A mechanic threads leads and hoses through an opening in the underside of a spraying drone. Design the lid that shuts it afterwards.

- The opening is 136 × 106 mm with 8 mm corner radii, in a flat aluminium plate 3 mm thick.
- Measured from its centre, hose holes of 18 mm diameter lie at x = ±85, y = -13. The lid must stay clear of them.
- The lid faces down, so it must hold itself up against vibration and the rotors' wash.
- It goes in and comes out by hand, with no loose fasteners to lose in a field.
- It keeps out pesticide mist, dust and hose water.
- 5,000 are needed a year.

With no loose fasteners allowed, the lid has to grip the plate by its own shape, so I press it in EPDM, which stands up to wet chemicals and gives enough to be pushed in.

A 2 mm flange laps 4 mm over the plate all round. That makes it 144 mm wide, so its edge at 72 mm stays 4 mm short of the hose holes. A skirt 2.6 mm deep fills the opening and is squeezed by 0.2 mm a side. Behind the plate it swells into a bead that reaches 1.5 mm past the opening's edge. The bead tapers at 40° toward its end, which is 0.6 mm inside the opening's edge and leads it in, while its square shoulder holds the lid up. At 20° the end would be 0.6 mm a side too wide to enter.

A rubber moulding this wide can come out 1 mm narrow, or 0.5 mm a side. The bead then still catches by 1 mm, where one of 0.6 mm would be left with 0.1 mm. The skirt then has a gap of 0.3 mm, so the seal can't depend on it. That is why the skirt is 0.4 mm shallower than the plate: the bead stretches it and pulls the flange tight, where a skirt 3 mm deep would leave nothing to press the flange onto the plate.

A lid held that firmly gives fingers no hold, so a tab, 20 mm wide and 12 mm high, stands on the outer face of its skin beside the middle of one long edge. A pull there draws the skirt inward and frees the bead.

The skirt is hollow, with a wall of about 2.6 mm, so that it can flex inward as the bead passes. Apart from the tab, the middle is a plain 2 mm skin, since it carries nothing.

The model, in build123d:

```python
"""Floor hatch, drawn upside down: its flange is on top here, and faces down on the drone.
The origin is the opening's centre, on the face of the plate that the flange laps."""

import math
from build123d import *

FLOOR_T = 3
FLOOR_WINDOW = (285, 68, 53)
CUT = Mode.SUBTRACT


def tan(degrees):
    return math.tan(math.radians(degrees))


def oblong(x0, x1, y0, y1, r=0):
    return [(x0, y0, r), (x1, y0, r), (x1, y1, r), (x0, y1, r)]


def outline(points, inset=0.0):
    """The wire through corners (x, y) or (x, y, radius), drawn in by inset."""
    spots = [Vector(p[0], p[1]) for p in points]
    hand = math.copysign(1, sum(a.cross(b).Z for a, b in zip(spots, spots[1:] + spots[:1])))
    bends = []
    for k, p in enumerate(spots):
        a, b = (p - spots[k - 1]).normalized(), (spots[(k + 1) % len(spots)] - p).normalized()
        p = p + Vector(0, 0, hand).cross(a + b) * (inset / (1 + a.dot(b)))
        r = points[k][2] if len(points[k]) > 2 else 0
        r = r and max(r - inset * math.copysign(1, hand * a.cross(b).Z), 0.3)
        half = math.acos(a.dot(b)) / 2
        bends.append((p - a * r * math.tan(half), r and p + (b - a).normalized() * (r / math.cos(half) - r), p + b * r * math.tan(half), r))
    edges = []
    for before, (start, middle, end, r) in zip(bends[-1:] + bends, bends):
        if (start - before[2]).length > 1e-5:
            edges.append(Edge.make_line(before[2], start))
        if r:
            edges.append(Edge.make_three_point_arc(start, middle, end))
    return Wire(edges)


def prism(points, z0, z1, draft=0.0, on=Plane.XY, inset=0.0):
    """An outline at z0, extruded to z1; it narrows on the way by the draft angle."""
    first = on.offset(z0) * outline(points, inset)
    if not draft:
        return Solid.extrude(Face(first), on.z_dir * (z1 - z0))
    return Solid.make_loft([first, on.offset(z1) * outline(points, inset + abs(z1 - z0) * tan(draft))], ruled=True)


def lathed(profile, on=Plane.XY):
    """A profile of (r, z) corners, revolved about the plane's normal."""
    return on * Solid.revolve(Plane.XZ * Face(outline(profile)), 360, Axis.Z)


def peg(x, y, d, z0, z1, draft=0.0, on=Plane.XY):
    """A round of diameter d at z0, which narrows toward z1."""
    return on * Pos(x, y) * lathed([(0, z0), (d / 2, z0), (d / 2 - abs(z1 - z0) * tan(draft), z1), (0, z1)])


def pad(points, z0, z1, draft=0.0, on=Plane.XY, inset=0.0, mode=Mode.ADD):
    add(prism(points, z0, z1, draft, on, inset), mode=mode)


def pocket(points, z0, z1, draft=0.0, on=Plane.XY, inset=0.0):
    pad(points, z0, z1, draft, on, inset, CUT)


def bosses(spots, d, z0, z1, draft=0.0, on=Plane.XY, mode=Mode.ADD):
    add([peg(x, y, d, z0, z1, draft, on) for x, y in spots], mode=mode)


def holes(spots, d, z0, z1, draft=0.0, on=Plane.XY):
    bosses(spots, d, z0, z1, draft, on, CUT)


window = FLOOR_WINDOW
sheet = FLOOR_T
skirt = sheet - 0.4  # shallower than the plate, so that the bead pulls the flange tight
ports = ()

y, w, h = window
edge = oblong(-w, w, -h, h, 8)
with BuildPart() as part:
    pad(edge, 0, 2, inset=-4)
    pad(oblong(-10, 10, 4 - h, 8 - h, 1.5), 1, 14, 2)  # pull tab
    pad(edge, 0, -skirt, inset=-0.2)
    pad(edge, -skirt, -skirt - 2.5, 40, inset=-1.5)  # bead
    pocket(edge, 0, -sheet - 3, inset=2.4)
    for u, v, d in ports:
        holes([(u, v - y)], d, -1, 3)

result = part.part
```
